Here is a small shaft to design: it takes a toothed-belt pulley's torque into the strain wave gear of a robot's wrist.

All positions run along the axis from the inner end.
- 0 to 5: tip bearing, 6 x 13 x 5
- 12.8 to 25: the gear's wave generator, bore 9
- 26 to 31: main bearing, 12 x 21 x 5
- 32.5 to 41.8: the pulley's web, bore 9; the belt's middle is at 35.3

Both bores have keyways, 3 mm wide and 1.4 deep. The bearings' outer rings are held in the housings with 0.2 mm of end play between them. A cover lies at 45.3.

The peak torque is 1.3 N m, either way, at up to 5000 rpm, and the belt pulls with up to 150 N. Nothing may creep along the shaft. The inner half runs in grease. We build 400 a year.

The parts slip on from both ends, so the shaft steps down from a collar between the wave generator and the main bearing. The collar is 14 mm across and 1 mm thick, and fills the gap from 25 to 26. The wave generator goes on from the tip and rests against one side; the bearing rests against the other.

Both 9 mm seats are 0.02 mm under size, so gear and pulley slide on. A 3 x 3 x 8 key, sunk 1.8 mm, drives each, and a circlip holds each against its shoulder. The bearing journals are 0.01 mm over size for a light press.

Torque is no problem: even a round shaft of the 7.2 mm left under a keyway would see 16 x 1300 / (π x 7.2³) = 18 MPa. The circlip grooves lie outside the two keys and carry no torque. The belt runs only 6.8 mm outside the main bearing's middle, so bending is small too.

The shaft ends at 44.3, 1 mm from the cover. It is turned from 42CrMo4, which stands up to reversing loads at the keyways; these are milled.

The part in CadQuery (millimetres):

```python
"""J5 input shaft. The wave generator and the pulley are each keyed to it, between a shoulder and a circlip.

It lies along y: its inner end is at y = -35.7, and the brief's positions run from there toward -y."""

import cadquery as cq

TIGHT = 0.02  # each bearing journal is half of this larger than its bearing's bore
CUP_DEPTH, CUP_HUB_LENGTH, CUP_SHAFT = 21.3, 12.2, 9
J5_INPUT_BEARING_D, J5_INPUT_BEARING_W = 12, 5  # 6801
J5_TIP_BEARING_D, J5_TIP_BEARING_W = 6, 5  # 686, on the other side of the wave generator
SLIP, END_FLOAT = 0.02, 0.2  # the 9 mm seats are SLIP under size; the shaft has END_FLOAT of end play between its bearings' seats
J5_FACE_Y, GRIP_SHIM = -27, 0.2  # where the cup is screwed to the wrist, over a friction shim
J5_SEAT_Y = J5_FACE_Y - GRIP_SHIM - CUP_DEPTH
CLAMP_RING_Y = -35.5
J5_HUB_Y = J5_SEAT_Y - CUP_HUB_LENGTH
J5_INPUT_Y, J5_TIP_Y = J5_HUB_Y - 1, CLAMP_RING_Y - END_FLOAT  # inner faces of the input shaft's bearings
CAP_END = J5_INPUT_Y - J5_INPUT_BEARING_W - 1
J5_PULLEY_Y = (-77.5, -64.5)
J5_WEB_Y = CAP_END - 0.5
J5_SHAFT_END = -80
KEY_W = 3
KEY_L = 8
KEY_SUNK = 1.8
KEYS_Y = ((J5_SEAT_Y + J5_HUB_Y) / 2, (J5_WEB_Y + J5_PULLEY_Y[0]) / 2)
CIRCLIP_D = (8.6, 12)
CIRCLIP_GROOVE = 1.1
CIRCLIPS_Y = ((J5_SEAT_Y, 1), (J5_PULLEY_Y[0], -1))  # the face that each holds, and the side on which it lies


def j5_shaft_profile():
    tip, journal = (J5_TIP_BEARING_D + TIGHT / 2) / 2, (J5_INPUT_BEARING_D + TIGHT / 2) / 2
    seat, c = (CUP_SHAFT - SLIP) / 2, 0.3
    shoulder = J5_TIP_Y - J5_TIP_BEARING_W
    return [
        (0, J5_TIP_Y),
        (tip - c, J5_TIP_Y),
        (tip, J5_TIP_Y - c),
        (tip, shoulder),
        (tip + 1, shoulder),
        (seat, shoulder - 1),
        (seat, J5_HUB_Y),
        (journal + 1, J5_HUB_Y),
        (journal + 1, J5_INPUT_Y),
        (journal, J5_INPUT_Y),
        (journal, J5_WEB_Y + c),
        (journal - c, J5_WEB_Y),
        (seat, J5_WEB_Y),
        (seat, J5_SHAFT_END + c),
        (seat - c, J5_SHAFT_END),
        (0, J5_SHAFT_END),
    ]


shaft = cq.Workplane("XY").polyline(j5_shaft_profile()).close().revolve(360, (0, 0, 0), (0, 1, 0))

for face, side in CIRCLIPS_Y:
    groove = (
        cq.Workplane("XZ", origin=(0, face, 0))
        .circle(CIRCLIP_D[1] / 2)
        .circle(CIRCLIP_D[0] / 2)
        .extrude(-side * CIRCLIP_GROOVE)
    )
    shaft = shaft.cut(groove)

keys = (
    cq.Workplane("XY", origin=(0, 0, CUP_SHAFT / 2 - KEY_SUNK))
    .pushPoints([(0, y) for y in KEYS_Y])
    .slot2D(KEY_L, KEY_W, 90)
    .extrude(KEY_W)
)

result = shaft.cut(keys)
```
